- The job: hang the root of a front wheel's leaf spring under the left sill of a delivery robot, and point the wheel straight ahead.
- Datum: middle of the spring's root, on its upper face. x runs outboard, y rearward, z up.
- Spring: 46 wide, 3.42 thick, clamped from below by a plate 38 long with M6 screws at y = ±10. It runs forward, flat for the first 73 mm, and bends up and down.
- Sill: underside at z = 28, outer edge at x = -3. M8 screws come down through it at x = -17, y = -38 and 10, and reach 16 below it.
- Room: body wall at x = -37, a tyre at x = 33.
- Load: whatever the spring can pass on before it yields, 120 N m.
- Spray, stones, salt. 300 a year.

The spring's middle lies outboard of the sill's edge, so the seat is a solid block that reaches out from the bolts. I mill it from 6061 bar and paint it. For 300 a year a casting tool wouldn't pay, and the channel would need milling anyway.

The block is 57 mm wide, from x = -30 to 27, which leaves 6 mm to the tyre. A channel 46.3 wide and 3 deep takes the spring's root. With 0.3 mm of play over 38 mm of length, it holds the spring within half a degree, whatever the screws do.

Ahead of the clamp, from y = -19, the floor steps up by 2 mm, so the spring can start to bend there without touching. The block runs on to y = -47 to take in the front bolt. With 48 mm between the M8 bolts, 120 N m makes 2.5 kN on each. Their threads are 18 mm deep.

The part in CadQuery (millimetres):

```python
"""Left spring seat."""

import math
import cadquery as cq

PITCH = {3: 0.5, 4: 0.7, 5: 0.8, 6: 1, 8: 1.25, 12: 1.75}
LEAF_X = 233
LEAF_W = 46
CHEEK = 3
LEAF_PLAY = 0.3
CARRIER_TAIL = 64
TIP_SCREW_Y, TIP_START = (35, 55), 26
ROOT_Z = 172
SEAT_IN = 203
SEAT_OUT = 260
SEAT_NOSE = 47
SEAT_BLEND = 22
SEAT_BOLT_Y = (-38, 10)
FLANGE_Z = 200
SILL_X = 216


def tan(angle):
    return math.tan(math.radians(angle))


def block(x0, x1, y0, y1, z0, z1):
    """A box between those limits."""
    return cq.Workplane("XY", origin=(x0, y0, z0)).box(x1 - x0, y1 - y0, z1 - z0, centered=False)


def tapped(point, way, size, depth):
    """A blind tapped hole as a cutter, up (way 1) or down (way -1) from its point: the thread at its major diameter, and the core hole three pitches deeper."""
    core, end = round(size - PITCH[size] + 0.01, 1) / 2, depth + 3 * PITCH[size]
    return (
        cq.Workplane(cq.Plane(origin=point, xDir=(1, 0, 0), normal=(0, -way, 0)))
        .polyline([(0, 0), (size / 2, 0), (size / 2, depth), (core, depth), (core, end), (0, end + core / tan(59))])
        .close()
        .revolve(360, (0, 0, 0), (0, 1, 0))
    )


TIP_TAP = 12
ROOT_TAP = 18
TIP_MIDDLE, SEAT_LONG = sum(TIP_SCREW_Y) / 2, CARRIER_TAIL - TIP_START
SEAT_ROOT_HOLES = [(0, y - TIP_MIDDLE) for y in TIP_SCREW_Y]
SEAT_HOLES = [(SILL_X - LEAF_X, y) for y in SEAT_BOLT_Y]

high = FLANGE_Z - ROOT_Z
seat = (
    block(SEAT_IN - LEAF_X, SEAT_OUT - LEAF_X, -SEAT_NOSE, SEAT_LONG / 2, -CHEEK, high)
    .edges("|Z").edges("<X or >Y").fillet(3)
    .edges("|Z").edges(">X and <Y").fillet(SEAT_BLEND)
)

# The channel for the leaf's root, and the step ahead of it in which the leaf bends, each with its floor.
half = (LEAF_W + LEAF_PLAY) / 2
seat = seat.cut(block(-40, 40, -SEAT_NOSE - 10, -SEAT_LONG / 2, -8, 2))
seat = seat.cut(block(-half, half, -SEAT_LONG / 2 - 10, SEAT_LONG / 2 + 10, -10, 0))

for x, y in SEAT_ROOT_HOLES:
    seat = seat.cut(tapped((x, y, 0), 1, 6, TIP_TAP))
for x, y in SEAT_HOLES:
    seat = seat.cut(tapped((x, y, high), -1, 8, ROOT_TAP))

result = seat
```
